- Keeps a battery off the live terminals behind a robot's charging block, both in use and while the battery is lowered in.
- Datum: x forward from the block's back face, y from the middle, z from the base plate's top.
- Battery: 278 mm wide, 212 high, 10.5 kg; its rear face ends up at x 33.
- Terminals: at y ±50, z 35. Their lugs point up to z 55, and the plus lead climbs on to about z 130. Only the lugs' barrels are insulated: rings, nuts and studs are bare. Further leads leave the block at z 26 and 52. They carry up to 58 V. The leads need 25 mm behind the block to bend.
- Base plate: 6 mm steel, can be tapped; reachable from above only, before the battery goes in.
- Must not feed a fire if a terminal overheats.
- Air up to 40 °C.
- 500 a year.

There are 33 mm between block and battery, and the leads want 25. That leaves room for a thin wall and nothing else. It must also insulate: a steel sheet pushed against two lugs would short the supply. Flame-retardant ABS V0, 2 mm thick, does both jobs.

The wall's rear face stands 29 mm behind the block, and its front face 2 mm from the battery. It is 100 mm high, 45 above the lugs, and 270 mm wide, so it screens nearly the battery's whole width. Only the plus lead, which is insulated, climbs past its top, about 10 mm clear of the battery. The upper corners are rounded to R10.

A 19 mm foot fixes it to the base. It points toward the block, under the leads, so the battery slides down a plain face with no screw heads in its way. Two M4 screws at y ±80 hold it, 10 mm behind the wall, where a driver reaches them from above.

The blank is routed from sheet and bent once, hot, over a form. It must not be laser cut: ABS melts at the edge and gives off hydrogen cyanide. At 500 a year that avoids a mould.

CAD program (build123d, mm):

```python
"""Terminal guard. An insulating wall 29 behind the charging block. Its terminals and leads lie on one side, and the battery is lowered past the other.
Drawn in the robot's frame: the brief's datum lies at x -371, y 0, z 36."""

import math
from collections import namedtuple
from build123d import *

BASE_Z = 30
BASE_T = 6
TERMINAL_GUARD_X, TERMINAL_GUARD_T, TERMINAL_GUARD_SIZE, TERMINAL_GUARD_SCREW = -340, 2, (19, 270, 100), (-352, 80)
COARSE = {3: 0.5, 4: 0.7, 5: 0.8, 6: 1, 8: 1.25, 10: 1.5, 12: 1.75, 16: 2}
CLEAR = {3: 3.4, 4: 4.5, 5: 5.5, 6: 6.6, 8: 9, 10: 11, 12: 13.5}
UP = (0, 0, 1)
ON = (Align.CENTER, Align.CENTER, Align.MIN)
BASE_TOP = BASE_Z + BASE_T


def polar(r, angle):
    return r * math.cos(math.radians(angle)), r * math.sin(math.radians(angle))


def both_sides(*spots):
    return [(x, side * y) for x, y in spots for side in (1, -1)]


def at(spots, z):
    return [(x, y, z) for x, y in spots]


def facing(point, way, x_dir=None):
    return Plane(point, x_dir=x_dir, z_dir=way).location


Holes = namedtuple("Holes", "kind d mouths way depth pitch", defaults=[None])


def drill(rows):
    """Cuts rows of holes in the part that is being built."""
    for kind, d, mouths, way, depth, _ in rows:
        with Locations([facing(mouth, way) for mouth in mouths]):
            Cylinder((CLEAR[d] if kind == "sunk" else d) / 2, depth, align=ON, mode=Mode.SUBTRACT)
            if kind == "sunk":
                Cone(1.12 * d, d / 2, 0.62 * d, align=ON, mode=Mode.SUBTRACT)
            if kind == "blind":
                core, floor = (d - COARSE[d]) / 2, depth + 3 * COARSE[d]
                Cylinder(core, floor, align=ON, mode=Mode.SUBTRACT)
                with Locations((0, 0, floor)):
                    Cone(core, 0, 0.6 * core, align=ON, mode=Mode.SUBTRACT)


def strip(start, heading, steps, left, right):
    """The face between two offsets of a line that runs from start; a step is a length, or (radius, angle to the left)."""
    here, sides = Vector(*start), ([], [])
    across = lambda angle: Vector(*polar(1, angle + 90))
    for step in steps:
        if isinstance(step, tuple):
            radius = math.copysign(*step)
            centre = here + across(heading) * radius
            for side, offset in zip(sides, (left, right)):
                side.append(Edge.make_three_point_arc(*(centre + across(heading + step[1] * f) * (offset - radius) for f in (0, 0.5, 1))))
            heading += step[1]
            here = centre - across(heading) * radius
        else:
            there = here + Vector(*polar(step, heading))
            for side, offset in zip(sides, (left, right)):
                side.append(Edge.make_line(here + across(heading) * offset, there + across(heading) * offset))
            here = there
    ends = [Edge.make_line(sides[0][k] @ t, sides[1][k] @ t) for k, t in ((0, 0), (-1, 1))]
    face = Face(Wire([ends[0], *sides[0], ends[1], *sides[1][::-1]]))
    return face if face.normal_at().Z > 0 else -face


def folded(start, heading, legs, t):
    """The section of a sheet with square bends of inner radius t; legs are (centre-line length to the corner, turn)."""
    radius, steps, behind = 1.5 * t, [], 0
    for length, turn in legs:
        ahead = radius if turn else 0
        steps += [length - behind - ahead] + ([(radius, turn)] if turn else [])
        behind = ahead
    return strip(start, heading, steps, t / 2, -t / 2)


TERMINAL_GUARD_SCREWS = both_sides(TERMINAL_GUARD_SCREW)

t, (foot, width, height) = TERMINAL_GUARD_T, TERMINAL_GUARD_SIZE
section = folded((TERMINAL_GUARD_X - foot, BASE_TOP + t / 2), 0, [(foot - t / 2, 90), (height - t / 2, 0)], t)
with BuildPart() as guard:
    extrude(Plane.XZ * section, width / 2, both=True)
    fillet(guard.edges().filter_by(Axis.X).group_by(Axis.Z)[-1], 10)
    drill([Holes("plain", CLEAR[4], at(TERMINAL_GUARD_SCREWS, BASE_TOP), UP, t)])

result = guard.part
```
